A 200 W servo turns the forearm of a painting robot through a spur pair, and you are to design the gear on the motor.

Distances are from the motor's flange. Its shaft is 14 mm in diameter, has its shoulder at 3 mm and its end at 30 mm, a 5 mm key, and an M5 thread in its end. The mating gear has 43 teeth of module 1.25, is 7 mm wide, and lies between 36 and 43 mm, with its axis 43.75 mm from the motor's. The room round the motor's axis is 39 mm across and ends at 45.5 mm.

The motor gives 0.64 N m, with peaks of 1.9, and runs at up to 3,000 rpm in both directions, in grease. Play must be small and must not grow with wear. One per robot: 150 a year.

The centre distance fixes the teeth: 2 × 43.75 / 1.25 − 43 = 27. The tip circle is then 36.25 mm, inside the 39 mm room.

The mate lies beyond the shaft's end, so the teeth stand on the far end of a long hub. The pinion is 40.5 mm long, and its hub is 28 mm across, below the tooth roots. The teeth are 8 mm wide and overlap the mate by 0.5 mm on each side.

A 20 mm counterbore, 13 mm deep, lets an M5 screw and washer reach the shaft's end. Its floor lies 0.5 mm past the shaft, so the screw clamps the hub against the shoulder. The keyway takes the torque.

At 1.9 N m the tooth force is 1.9 / 0.0169 = 112 N, only some 40 MPa at the root. Wear decides the material, so it is 16MnCr5, hobbed and case-hardened, with the bore ground afterwards to run true.

The model, in CadQuery:

```python
"""Pinion of J4, the axis that turns the forearm. z = 0 is at the shaft's shoulder, 3 mm from the motor's flange, and z points away from the motor."""

import math
import cadquery as cq

KEY_DEPTH = 2.3  # DIN 6885, in the hub
LEAD = 0.5  # lead-in chamfer


def polar(radius, angle):
    return (radius * math.cos(math.radians(angle)), radius * math.sin(math.radians(angle)))


module, teeth = 1.25, 27
BACKLASH = 0.06
shaft, reach, key = 14, 30, 5
SHAFT_SHOULDER = 3
CASE_BACK = 24
teeth_u = 60
GEAR_T = 7
PINION_T = 8

pitch_r = module * teeth / 2
tip_r = pitch_r + module
hub = math.floor(pitch_r - 1.25 * module - 0.8)
pinion_length = reach + 0.5 - SHAFT_SHOULDER

# Where the pinion starts and ends, from the motor's flange.
start, end = SHAFT_SHOULDER, teeth_u + (GEAR_T + PINION_T) / 2 - CASE_BACK
length = end - start
sunk = length - pinion_length


def half_tooth(r):
    """Half the angle of a 20 degree involute tooth at radius r, in degrees."""
    involute = lambda radius: math.tan(a := math.acos(min(1, pitch_r * math.cos(math.radians(20)) / radius))) - a
    return math.degrees(math.pi / 2 / teeth - BACKLASH / 2 / pitch_r + involute(pitch_r) - involute(r))


def flank(k, side):
    """Points on one side of tooth k, from root to tip."""
    return [polar(r, 360 * k / teeth + side * half_tooth(r)) for r in (pitch_r - 0.85 * module, pitch_r, tip_r)]


def toothed(z):
    """A spur gear's outline at height z, with a tooth on +x."""
    outline = cq.Workplane("XY", origin=(0, 0, z)).moveTo(*flank(0, -1)[0])
    for k in range(teeth):
        left, right, following = flank(k, -1), flank(k, 1), flank(k + 1, -1)
        outline = (outline
                   .threePointArc(left[1], left[2])
                   .lineTo(*right[2])
                   .threePointArc(right[1], right[0])
                   .threePointArc(polar(pitch_r - 1.25 * module, 360 * (k + 0.5) / teeth), following[0]))
    return outline.close()


# Hub from z = 0, teeth at the far end. The motor's end screw holds it.
result = (cq.Workplane("XY")
          .circle(hub).extrude(length - PINION_T)
          .union(toothed(length - PINION_T).extrude(PINION_T))
          .cut(cq.Workplane("XY").circle(shaft / 2).extrude(length))
          .faces("<Z").edges().chamfer(LEAD)
          .cut(cq.Workplane("XY", origin=(0, 0, length)).circle((shaft + 6) / 2).extrude(-sunk)))

# DIN 6885 keyway on +x.
result = result.cut(cq.Workplane("XY").box(shaft / 2 + KEY_DEPTH, key, length, centered=(False, True, False)))
```
